An operator's touch pendant on a mobile robot has a case in two halves. This is the rear half.

Datum: the middle of the pendant's face, with depths measured behind it.
- The front half ends at 16 mm depth. Its outline is 300 x 210 mm with 22 mm corners, plus a hump at the top that rises 26 mm between x ±70. Its wall is 3 mm.
- The front half has M4 threads at its rear edge, at x ±138, y ±90.
- The pendant rests on a 4 mm steel cradle, 170 x 100 mm, at 40 mm depth. The cradle is centred at y = 12 and has four M4 clearance holes at ±70 and ±25 mm from its centre.
- A 6.5 mm cable enters through the cradle's middle, in a grommet for a 22 mm hole in a 3 mm wall.
- A stop button at y = 105 may be struck with 100 N.
- Indoors; 100 a year.

A mould for this shape isn't worth making for 100 cases a year, so it is printed from PA12 powder, smoothed and dyed. Printing also allows bosses and lip in one piece without draft.

The walls are 3.5 mm and the floor 3 mm. The outline is 1 mm smaller than the front half's, so a small mismatch looks like a deliberate step. A lip 2 mm high enters the front half with 0.4 mm of play and lines the halves up.

Four 12 mm bosses take the case screws. Their heads sink in 8 mm wells and bear on 4 mm of nylon. Four shorter bosses have 5 mm holes, 9 mm deep, for melted-in M4 inserts that face the cradle.

A 100 N blow at the button tips the case over the cradle's upper edge: 100 x 43 / 75 = 57 N, or about 29 N on each lower insert. The back edge has a 10 mm radius outside and 7 mm inside. Full cylinders for the two lower case bosses would break through this round: at 38 mm depth they reach 18.2 mm from the corner's centre and the outside only 17 mm, which would leave a sharp ledge 1.2 mm wide and 1 mm high on each lower corner. So the case bosses are left standing when the room inside is cut out, not added afterwards, and both end flush with the round.

The part in build123d (millimetres):

```python
"""Pendant back."""

import math
from build123d import *

CLEAR = {2: 2.4, 2.5: 2.9, 3: 3.4, 4: 4.5, 5: 5.5, 6: 6.6, 8: 9, 10: 11, 12: 13}
PENDANT = (300, 210, 40)
PENDANT_HUMP = 26
PENDANT_WALL, PENDANT_SPLIT, PENDANT_SCREWS, PENDANT_MOUNT = 3, 16, (276, 180), (140, 50)
PENDANT_WAY = 22


def sides(points):
    """The lines and arcs of a closed outline, as (start, end, radius); the radius is + to the left. A third number on a point rounds (+) or chamfers (-) that corner."""
    cuts = []
    for before, here, after in zip([points[-1], *points], points, [*points[1:], points[0]]):
        p, size = Vector(here[:2]), here[2] if len(here) > 2 else 0
        a, b = (Vector(before[:2]) - p).normalized(), (Vector(after[:2]) - p).normalized()
        reach = size / math.tan(math.radians(a.get_angle(b)) / 2) if size > 0 else -size
        cuts.append((p + a * reach, p + b * reach, math.copysign(size, b.cross(a).Z) if size > 0 else 0))
    chain = [s for cut, following in zip(cuts, [*cuts[1:], cuts[0]]) for s in (cut, (cut[1], following[0], 0))]
    return [s for s in chain if (s[1] - s[0]).length > 1e-6]


def sketch(points, plane=Plane.XY):
    with BuildSketch(plane) as face:
        with BuildLine():
            for a, b, radius in sides(points):
                RadiusArc(a, b, -radius) if radius else Line(a, b)
        make_face()
    return face.sketch


def pad(points, low, high, plane=Plane.XY, mode=Mode.ADD):
    extrude(sketch(points, plane.offset(low)), amount=high - low, dir=plane.z_dir, mode=mode)


def rod(d, low, high, at=(0, 0), plane=Plane.XY, mode=Mode.ADD):
    with Locations(plane.location * Pos(*at, (low + high) / 2)):
        Cylinder(d / 2, high - low, mode=mode)


def oblong(length, width, corner=0, at=(0, 0)):
    return [(at[0] + u * length / 2, at[1] + v * width / 2, corner) for u, v in ((-1, -1), (1, -1), (1, 1), (-1, 1))]


def grid(length, width, at=(0, 0)):
    return [p[:2] for p in oblong(length, width, 0, at)]


def beside(line, gap):
    """An open line of points moved to its left, with its radii kept concentric."""
    ways = [(Vector(b[:2]) - Vector(a[:2])).normalized() for a, b in zip(line, line[1:])]
    moved = []
    for p, a, b in zip(line, [ways[0], *ways], [*ways, ways[-1]]):
        q = Vector(p[:2]) + Vector(0, 0, 1).cross(a + b) * (gap / (1 + a.dot(b)))
        moved.append((q.X, q.Y, p[2] - gap * math.copysign(1, a.cross(b).Z)) if len(p) > 2 else (q.X, q.Y))
    return moved


def pierce(d, places, low, high, plane=Plane.XY):
    with Locations(*[plane.location * Pos(*p, (low + high) / 2) for p in places]):
        Cylinder(d / 2, high - low, mode=Mode.SUBTRACT)


CRADLE_UP = 12  # the cradle's middle above the pendant's


def pendant_outline(inset=0):
    x, y = PENDANT[0] / 2, PENDANT[1] / 2
    outline = [(-x, -y, 22), (x, -y, 22), (x, y, 22), (70, y + PENDANT_HUMP, 40), (-70, y + PENDANT_HUMP, 40), (-x, y, 22)]
    return beside([outline[-1], *outline, outline[0]], inset)[1:-1]


depth, mounts = PENDANT[2], grid(*PENDANT_MOUNT, (0, CRADLE_UP))
with BuildPart() as room:
    pad(pendant_outline(PENDANT_WALL + 1.5), PENDANT_WALL - depth, 2 - PENDANT_SPLIT)
    fillet(room.edges().group_by(Axis.Z)[0], 7)
    for p in grid(*PENDANT_SCREWS):  # the case bosses are left standing, so that none breaks through the round outside
        rod(12, 2 - depth, -PENDANT_SPLIT, p, mode=Mode.SUBTRACT)
with BuildPart() as back:
    pad(pendant_outline(1), -depth, -PENDANT_SPLIT)
    fillet(back.edges().group_by(Axis.Z)[0], 10)
    pad(pendant_outline(PENDANT_WALL + 0.4), -PENDANT_SPLIT, 2 - PENDANT_SPLIT)
    add(room.part, mode=Mode.SUBTRACT)
    for p in mounts:
        rod(12, 2 - depth, 11 - depth, p)
    pierce(8, grid(*PENDANT_SCREWS), -depth, -PENDANT_SPLIT - 4)
    pierce(CLEAR[4], grid(*PENDANT_SCREWS), -depth, -PENDANT_SPLIT)
    pierce(5, mounts, -depth, 9 - depth)
    pierce(PENDANT_WAY, [(0, CRADLE_UP)], -depth, PENDANT_WALL - depth)

result = back.part
```
